- Moving upper tube of a therapy station's lifting column; it carries the desk and a cantilevered hand unit.
- It slides over a fixed eight-sided tube, 146 × 108 mm with 20 mm corner cuts. Guide pads 3 mm thick lie between them on all four sides.
- At full height its top end stands 430 mm above the fixed upper pads. The lower pads ride 6.5 mm above its lower end and must then still be at least 90 mm below the upper ones. At the lowest setting the base is 569 mm below its top end.
- Front face: a bracket on four M6 screws, at ±15 mm from the middle, 48 and 70 mm below the top; pull up to 400 N each. Above it a plastic shroud on two M4 screws, at ±10 mm from the middle, 8 mm below the top.
- Top: a cap plugs in 14 mm deep, with M6 screws 8 mm below the top: at ±24 mm from the middle in the front and rear faces, and in the right side, looking forward, 26 mm behind and 10 mm ahead of the middle. The rear ones also hold the desk's frame, those on the right a holder for the spare arm rest. A 6 mm motor lead enters there from behind.
- Lower end: a collar on four M3 screws, at ±79.5 and ±20 mm.
- Visible, wiped with disinfectant. 80 a year.

The bore follows from the inner tube and the pads: 152 × 114 mm. A constant section with a close bore suits an extrusion, and 80 tubes need only 43 m a year. I take 6063-T6, sawn, drilled and powder coated.

The walls aren't equal. The front and rear ones are 7 mm thick, so that the bracket's M6 threads get seven turns and the collar's M3 screws fit into the end face. The side walls only take through screws and are 4 mm. Outside, that makes 166 × 122 mm.

A length of 537 mm leaves the pads 100 mm apart at full height, and stays 32 mm off the base at the lowest. A notch 10 mm wide in the top of the rear wall lets the motor's lead in. Three shallow grooves run down each side.

The part in CadQuery (millimetres):

```python
"""Outer tube. It is drawn upward from its lower end at z = 0, with its front toward +X; the heights among the constants count from the floor."""

import cadquery as cq

OUTER = (166, 122, 23)
GROOVES, GROOVE = (-9, 0, 9), (3, 0.8)
OUTER_BORE = (152, 114, 18)
OUTER_Z = (184, 721)
COLUMN_FACE = OUTER[0] / 2
CAP_T = 3
CAP_SPIGOT = 14
CAP_Z, SPIGOT_Z = OUTER_Z[1] + CAP_T, OUTER_Z[1] - CAP_SPIGOT
COLLAR_SCREWS = [(x, y) for x in (-79.5, 79.5) for y in (-20, 20)]
CAP_END_Y, CAP_SIDE_X, CAP_SCREW_Z = 24, (-26, 10), SPIGOT_Z + 6
LIFT_LEAD_AT = (-59, 715)
LIFT_LEAD_SLOT = 10
YOKE_SCREWS = [(y, z) for y in (-15, 15) for z in (651, 673)]
SHROUD_SCREW_Y = 10
CLEAR = {3: 3.4, 4: 4.5, 5: 5.5, 6: 6.6, 8: 9}
SUNK_HEAD = 2.24  # ISO 10642, times the thread


def pair(v):
    return -v, v


def octagon(length, width, corner, height, r=4):
    """An upright prism with cut corners and rounded edges."""
    return (
        cq.Workplane("XY")
        .rect(length, width)
        .extrude(height)
        .edges("|Z")
        .chamfer(corner)
        .edges("|Z")
        .fillet(r)
    )


def grooved(length, width, corner, height):
    """A column tube's outside, with its lengthwise grooves."""
    body = octagon(length, width, corner, height)
    w, d = GROOVE
    for x in GROOVES:
        for side in (-1, 1):
            y = side * width / 2
            bottom = y - side * d
            groove = (
                cq.Workplane("XY")
                .polyline([(x - w / 2, y), (x - w / 4, bottom), (x + w / 4, bottom), (x + w / 2, y)])
                .close()
                .extrude(height)
            )
            body = body.cut(groove)
    return body


def lift_lead_notch(depth):
    """In the top of the outer tube's rear wall."""
    bottom = LIFT_LEAD_AT[1] - LIFT_LEAD_SLOT / 2 - OUTER_Z[0]
    top = CAP_Z + 10 - OUTER_Z[0]
    return (
        cq.Workplane("YZ", origin=(-COLUMN_FACE, 0, (bottom + top) / 2))
        .rect(LIFT_LEAD_SLOT, top - bottom)
        .extrude(depth)
        .edges("|X")
        .fillet(4)
    )


z0, z1 = OUTER_Z
wall, screw = COLUMN_FACE - OUTER_BORE[0] / 2, CAP_SCREW_Z - z0

front = cq.Workplane("YZ", origin=(COLUMN_FACE, 0, 0))
rear = cq.Workplane("YZ", origin=(-COLUMN_FACE, 0, 0))
side = cq.Workplane("XZ", origin=(0, -OUTER[1] / 2, 0))

tube = grooved(*OUTER, z1 - z0).cut(octagon(*OUTER_BORE, z1 - z0))
tube = (
    tube.copyWorkplane(front)
    .pushPoints([(y, screw) for y in pair(CAP_END_Y)])
    .cskHole(CLEAR[6], SUNK_HEAD * 6, 90, depth=wall)
    .copyWorkplane(rear)
    .pushPoints([(y, screw) for y in pair(CAP_END_Y)])
    .circle(CLEAR[6] / 2)
    .cutBlind(wall)
    .copyWorkplane(cq.Workplane("XY"))
    .pushPoints(COLLAR_SCREWS)
    .circle(3 / 2)
    .cutBlind(10)
    .copyWorkplane(front)
    .pushPoints([(y, z - z0) for y, z in YOKE_SCREWS])
    .hole(6, wall)
    .copyWorkplane(front)
    .pushPoints([(y, screw) for y in pair(SHROUD_SCREW_Y)])
    .hole(4, wall)
    .cut(lift_lead_notch(wall + 1))
    .copyWorkplane(side)
    .pushPoints([(x, screw) for x in CAP_SIDE_X])
    .hole(CLEAR[6], (OUTER[1] - OUTER_BORE[1]) / 2)
)

result = tube
```
